Please design the removable plate that carries the exhaust fan of a laser cutter. It closes an opening in the cabinet's rear wall, and mechanics reach two motors through that opening, so it must come off from outside with the fan on it.

All sizes are from the fan's axis, which is the opening's centre. The opening is 400 wide and 300 high, in 1.2 mm sheet, and the wall is flat and free for 35 mm around it. The fan sits inside: 172 x 150 mm, 0.85 kg, air passage 144 across, held by two M4 screws at 81 mm to the left and right. Outside, a round steel spigot for the duct is welded on, 146 mm outside with a 1.2 mm wall; hose and duct add 0.7 kg. Smoke must not leak round the edge. Yearly need: 200.

A flat plate does all but the sealing: 440 x 340 mm in 1.5 mm steel, laser cut, with 6 mm corners. It laps the wall by 20 mm on every side, which covers the gap and leaves room for screws.

Eight 4.5 mm holes take M4 screws from outside, in the middle of the lap: one at each corner and one halfway along each side, 210 and 160 mm apart. The wall is too thin to tap, so it gets captive nuts, and nobody has to reach inside.

The lap alone isn't smoke-tight, as bare sheet can gape between screws up to 210 mm apart. The running fan draws air in there, but once it stops, smoke can seep out. So a strip of soft EPDM foam, 6 mm wide and 2 mm thick, is stuck all round the plate's inner face, in the 7.7 mm between the opening and the screw holes. The screws squeeze it, and between them it fills any gap under 2 mm. It goes on after welding and painting, as it wouldn't stand the heat, so the model below shows only the steel.

The air hole is 140 mm. The spigot's bore is 143.6, so the plate shows a ledge of 1.8 mm inside it, and the spigot's whole end stands on metal for its weld. The fan's two screw holes, at 81 mm, keep almost 9 mm of metal to the air hole.

DC01 welds well to the spigot. Fan, spigot and plate come away as one unit of a few kilograms.

The model, in build123d:

```python
"""Fan hatch."""

from functools import cache
from build123d import *

LEG_SHEET = 1.5
CLEAR = {2.5: 2.9, 3: 3.4, 4: 4.5, 5: 5.5, 6: 6.6, 8: 9, 10: 11}
FAN_SCREW = 81
DUCT_D = 150
HATCH, HATCH_LAP, HATCH_T = (400, 300), 20, LEG_SHEET
HATCH_HOLES = [(a * (HATCH[0] + HATCH_LAP) / 2, b * (HATCH[1] + HATCH_LAP) / 2) for a in (-1, 0, 1) for b in (-1, 0, 1) if a or b]
X, Y, Z = (1, 0, 0), (0, 1, 0), (0, 0, 1)
SIDES = (-1, 1)
CUT = Mode.SUBTRACT
CENTRE = ((0, 0),)


def across(axis, where):
    return {X: Plane.YZ.offset(where), Y: Plane.XZ.offset(-where), Z: Plane.XY.offset(where)}[axis]


def rods(axis, span, d, points=CENTRE, mode=Mode.ADD):
    with BuildSketch(across(axis, span[0])) as circles:
        with Locations(*points):
            Circle(d / 2)
    extrude(circles.sketch, span[1] - span[0], dir=axis, mode=mode)


def holes(axis, span, d, points=CENTRE):
    rods(axis, span, d, points, CUT)


def pads(axis, span, size, radius=0, points=CENTRE, mode=Mode.ADD):
    """Rectangles with round corners; slots, if the radius is half their width."""
    with BuildSketch(across(axis, span[0])) as shapes:
        with Locations(*points):
            if not radius:
                Rectangle(*size)
            elif 2 * radius < min(size):
                RectangleRounded(*size, radius)
            else:
                SlotOverall(max(size), min(size), rotation=90 * (size[1] > size[0]))
    extrude(shapes.sketch, span[1] - span[0], dir=axis, mode=mode)


@cache
def make_fan_hatch():
    """It comes off from outside with the fan on it, and opens the way to the Y and lift motors."""
    with BuildPart() as hatch:
        pads(Z, (0, HATCH_T), [s + 2 * HATCH_LAP for s in HATCH], 6)  # a foam strip, 6 x 2, is stuck on the face z = 0, its middle 4 outside the opening's edge
        holes(Z, (0, HATCH_T), DUCT_D - 10)
        holes(Z, (0, HATCH_T), CLEAR[4], [*HATCH_HOLES, *[(s * FAN_SCREW, 0) for s in SIDES]])
    return hatch.part


result = make_fan_hatch()
```
